Design the floor of a small servo: it covers the circuit board and takes the heads of the screws that clamp the case.

Datum: case centre in plan, z 0 at the lowest face allowed, mm.

- Meets a metal housing at z 5.5: outline 40.4 × 20, R1.3, inner wall faces 1.2 inside it. Locate on those faces along the sides, between x −13 and 3.
- Four screws at (±17.7, ±7.5): shank Ø2, head Ø3.8 × 1.7, bearing face at z 1.8.
- Board 28 × 14, centred, underside at z 3.5, parts facing down. It hangs on a pin at x −4.4 and on the motor's two tags, soldered in at x 9.7, and may drop 0.2 at most. Its long edges are bare for 1 mm at x −6.5.
- Motor can Ø17 at x 9.7 reaches down to z 5.1.
- A soft lead grommet sits in an opening 6 × 2.7 in the −x wall, centred on the seam.
- Dry use; 50,000 a year.

A shallow tray with many small features suits injection moulding, and PA6-GF30 stands the clamping load of the screws. The side walls are 1.1 mm and the floor 1.2 mm, drafted 0.6° from the seam, with a 0.6 mm radius round the lower edge.

Each screw head sinks into a 3.95 mm pocket, 1.8 mm deep, so nothing stands below the base. A corner post above it runs up to the seam, so the screw clamps 3.7 mm of plastic against the housing. A boss round the post rises to z 3.2 and leaves 1.4 mm over the pocket's rim. Small notches join the pockets to the lower edge.

Two narrow ledges reach in to y ±6 under the board's bare edges. Their tops are at z 3.3, so the board can drop only 0.2 mm there and stays on its pin; the motor's tags hold its other end.

Four lips, 3 mm long and 0.9 mm high, locate the cap sideways with 0.15 mm of play. Ribs carry them down to the floor and stay about 0.8 mm clear of the board. The end wall has the lower half of the grommet's opening.

The part in CadQuery (millimetres):

```python
"""Bottom cap."""

from math import radians, tan
import cadquery as cq

CASE_L, CASE_W, CORNER_R = 40.4, 20, 1.3
MIDDLE_Z = 5.5
DRAFT, LEAD_IN = 0.6, 0.3
SCREW_X, SCREW_Y = 17.7, 7.5
SCREW_HOLE_D = 2.2
POST_R = 1.8  # corner posts round the case screws
LIP_T = 0.8
LIP_H = 0.9
MIDDLE_PLAY = 0.15
MIDDLE_WALL = 1.2
CAP_WALL, CAP_FLOOR, CAP_EDGE_R = 1.1, 1.2, 0.6
HEAD_POCKET_D, HEAD_POCKET_H, HEAD_BOSS_D, HEAD_BOSS_Z = 3.9, 1.8, 5.7, 3.2
LEDGE_X, LEDGE_Y, LEDGE_PLAY = -6.5, 6, 0.2  # two ribs under the board's edges
CAP_NOTCH_W, CAP_NOTCH_H, CAP_NOTCH_FROM_CORNER = 1.8, 0.7, 3.4
CAP_TAB_L, CAP_TAB_XS = 3, (-11.5, 1.5)
NECK = (6, 3.2)
NOTCH = (NECK[0], NECK[1] - 0.5)  # the seam squeezes the neck
BOARD_Z = 3.5
UP = (True, True, False)
CORNERS = [(sx * SCREW_X, sy * SCREW_Y) for sx in (-1, 1) for sy in (-1, 1)]


def slope(angle):
    return tan(radians(angle))


def outline(inset=0, post_r=0, blend=0.4):
    """The case in plan, or the room inside a wall of that inset, less its corner posts."""
    x, y = CASE_L / 2 - inset, CASE_W / 2 - inset
    if not post_r:
        return cq.Sketch().rect(2 * x, 2 * y).vertices().fillet(max(CORNER_R - inset, blend)).reset()
    a, b = SCREW_X - post_r, SCREW_Y - post_r
    points = [
        (x, -b), (x, b), (a, b), (a, y), (-a, y), (-a, b),
        (-x, b), (-x, -b), (-a, -b), (-a, -y), (a, -y), (a, -b), (x, -b),
    ]
    return (
        cq.Sketch()
        .polygon(points)
        .vertices("not (>X or <X or >Y or <Y)")
        .fillet(post_r)
        .reset()
        .vertices(">X or <X or >Y or <Y")
        .fillet(blend)
        .reset()
    )


def drafted(z0, z1, inset=0, post_r=0):
    """The case's outline or room as a solid that narrows from z0 toward z1."""
    lean = abs(z1 - z0) * slope(DRAFT)
    start = outline(inset, post_r).moved(cq.Location((0, 0, z0)))
    end = outline(inset + lean, post_r and post_r + lean).moved(cq.Location((0, 0, z1)))
    return cq.Workplane("XY").placeSketch(start, end).loft(ruled=True)


def peg(x, y, d, z0, z1):
    """A round boss or cored hole of diameter d at z0, which narrows toward z1."""
    radii = (d / 2, d / 2 - abs(z1 - z0) * slope(DRAFT))
    r0, r1 = radii if z1 > z0 else radii[::-1]
    return cq.Workplane(obj=cq.Solid.makeCone(r0, r1, abs(z1 - z0), cq.Vector(x, y, min(z0, z1))))


def ribs(points, length, width, z0, z1):
    """Ribs of that length and width at their top z1, which widen down to z0."""
    lean = (z1 - z0) * slope(DRAFT)
    return (
        cq.Workplane("XY", origin=(0, 0, z0))
        .pushPoints(points)
        .rect(length + 2 * lean, width + 2 * lean)
        .extrude(z1 - z0, taper=DRAFT)
    )


def lips(z, inset, xs, length):
    """Lengths of locating lip that stand up from z, centred on each x along both sides."""
    y = CASE_W / 2 - inset - LIP_T / 2
    return (
        cq.Workplane("XY", origin=(0, 0, z))
        .pushPoints([(x, side * y) for x in xs for side in (-1, 1)])
        .rect(length, LIP_T)
        .extrude(LIP_H)
        .edges(">Z and (>Y or <Y)")
        .chamfer(LEAD_IN)
    )


def relief_notch():
    return cq.Workplane("XY", origin=(-CASE_L / 2, 0, MIDDLE_Z)).box(4 * MIDDLE_WALL, *NOTCH)


def cap_room():
    """All that is hollow in the cap, seen from the seam."""
    rib_y = CASE_W / 2 - MIDDLE_WALL - MIDDLE_PLAY - LIP_T
    room = drafted(MIDDLE_Z, CAP_FLOOR, CAP_WALL, POST_R)
    for x, y in CORNERS:  # bosses over the screw heads
        room = room.cut(peg(x, y, HEAD_BOSS_D, 0, HEAD_BOSS_Z))
    # they keep the board on its pin
    ledges = [(LEDGE_X, CASE_W / 2), (LEDGE_X, -CASE_W / 2)]
    room = room.cut(ribs(ledges, LIP_T, CASE_W - 2 * LEDGE_Y, 0, BOARD_Z - LEDGE_PLAY))
    # ribs under the lips
    tabs = [(x, side * (rib_y + LIP_T)) for x in CAP_TAB_XS for side in (-1, 1)]
    room = room.cut(ribs(tabs, CAP_TAB_L, 2 * LIP_T, CAP_FLOOR, MIDDLE_Z))
    for x, y in CORNERS:
        room = room.union(peg(x, y, SCREW_HOLE_D + 0.1, MIDDLE_Z, HEAD_POCKET_H))
    return room.union(relief_notch().intersect(drafted(MIDDLE_Z, 0)))


cap = (
    drafted(MIDDLE_Z, 0)
    .faces("<Z")
    .edges()
    .fillet(CAP_EDGE_R)
    .cut(cap_room())
    .union(lips(MIDDLE_Z, MIDDLE_WALL + MIDDLE_PLAY, CAP_TAB_XS, CAP_TAB_L))
)
for x, y in CORNERS:
    cap = cap.cut(peg(x, y, HEAD_POCKET_D + 0.05, 0, HEAD_POCKET_H))

# the head pockets break through the lower edge
cap = cap.cut(
    cq.Workplane("XY")
    .rarray(CASE_L - 2 * CAP_NOTCH_FROM_CORNER, CASE_W, 2, 2)
    .box(CAP_NOTCH_W, 2 * (CASE_W / 2 - SCREW_Y), CAP_NOTCH_H, centered=UP)
)
cap = cap.cut(
    cq.Workplane("XY")
    .rarray(CASE_L, CASE_W - 2 * CAP_NOTCH_FROM_CORNER, 2, 2)
    .box(2 * (CASE_L / 2 - SCREW_X), CAP_NOTCH_W, CAP_NOTCH_H, centered=UP)
)

result = cap
```
